- The fixed half of a clamp that holds a trim router on a CNC machine's vertical slide.
- Datum: the router's axis. Its barrel is 65 mm across and straight for about 90 mm.
- The slide's flat steel front, 3 mm thick, is 42 mm behind the axis. M6 screws come through it from behind, at 39.5 mm each side and at two heights 24 mm apart, and reach 11 mm past its front.
- A removable front half closes on the barrel with four M6 screws at the same positions, which reach 10 mm behind the axis.
- The cutter's tip is 101 mm below the clamp and takes 50 N in any direction. The router weighs 1.4 kg.
- Vibration, dust; the router is taken out for service.
- 500 a year; no money for a casting die.

With no die to be had, the clamp is milled from sawn 6061-T6 bar, as a block 95 wide and 40 high with half of a 65 mm bore.

The height comes from the cutter's leverage. If the barrel bears only at the clamp's two edges, a 50 N side force gives 50 x 141 / 40 = 176 N at the lower edge and 126 N at the upper. A clamp half as high would see 302 N below.

The back is flat and sits 42 mm behind the axis, which leaves 9.5 mm of metal behind the barrel. Front and back each have four M6 threads, 13 deep. They lie on the same lines, but the drilled holes end 9.5 mm apart, so neither set of screws meets the other.

The front face stops 0.5 mm short of the axis. The other half can then close on the barrel before the two halves touch.

The model, in build123d:

```python
"""Router clamp. About the router's axis; the bore takes a 65 mm barrel."""

from build123d import *

PITCH = {2: 0.4, 3: 0.5, 4: 0.7, 5: 0.8, 6: 1.0}
CORE = {2: 1.6, 3: 2.5, 4: 3.3, 5: 4.2, 6: 5.0}
THIN = 3
BLOCK_FRONT = -80
ROUTER_Y = -125
BARREL_D = 65
HOLDER_W = 95
HOLDER_H = 40
HOLDER_GAP = 1
HOLDER_BACK = BLOCK_FRONT - THIN - ROUTER_Y
HOLDER_SCREWS = [(s * 39.5, z) for s in (-1, 1) for z in (8, 32)]
HIGH = (Align.CENTER, Align.CENTER, Align.MAX)


def at(point, z=(0, 0, 1), x=None):
    """A place whose z points along z, and whose x along x."""
    return Location(Plane(origin=point, z_dir=z, x_dir=x or ((0, 1, 0) if abs(z[0]) > 0.9 else (1, 0, 0))))


PY = (0, 1, 0)
NY = (0, -1, 0)


def bores(spots, d, depth):
    """Flat-bottomed holes, each down the z of its spot."""
    with Locations(*spots):
        Cylinder(d / 2, depth, align=HIGH, mode=Mode.SUBTRACT)


def drill_depth(size, depth):
    return depth + 3 * PITCH[size]


def tapped(spots, size, depth):
    """Blind threads, drilled three pitches deeper."""
    bores(spots, size, depth)
    bores(spots, CORE[size], drill_depth(size, depth))


HOLDER_THREAD = 13

with BuildPart() as p:
    with BuildSketch():
        with Locations((0, HOLDER_GAP / 2)):
            Rectangle(HOLDER_W, HOLDER_BACK - HOLDER_GAP / 2, align=(Align.CENTER, Align.MIN))
        Circle(BARREL_D / 2, mode=Mode.SUBTRACT)
    extrude(amount=HOLDER_H)
    tapped([at((x, y, z), way) for x, z in HOLDER_SCREWS for y, way in ((HOLDER_GAP / 2, NY), (HOLDER_BACK, PY))], 6, HOLDER_THREAD)

result = p.part
```
